At each end of a crane's runway rails something upright must meet the crane's buffer if every limit switch fails. The buffer is 250 mm across and its middle is 470 mm above the flange that the rail lies on. At full speed, with the trolley at this side, it pushes with about 220 kN. Behind the part, on its centre line, stands a welded rib 30 mm thick, 580 mm high and 280 mm deep at its foot. Forty are needed a year.

The rib takes the overturning moment, so this part only has to catch the buffer and pass its push to the rib. A plain rectangle of S355 does that, laser-cut from 20 mm plate and welded to flange and rib.

The buffer's upper edge is at 470 + 125 = 595 mm, so the plate is 600 mm high. At 220 mm wide it is slightly narrower than the buffer, which is soft and can overhang by 15 mm a side.

The thickness follows from the 95 mm that stands out on each side of the rib. With the push spread over the part of the buffer's round face that meets the plate, about 46,700 mm², the pressure is 4.7 MPa and the bending stress 4.7 × 95² / 2 / (20² / 6) = 318 MPa. That is a little under the yield of S355, for a blow that should be rare.

CAD program (CadQuery, mm):

```python
"""Runway rail stop."""

import cadquery as cq

STOP_H = 600
STOP_T = 20

result = cq.Workplane("XY").box(220, STOP_H, STOP_T, centered=(True, False, True))
```
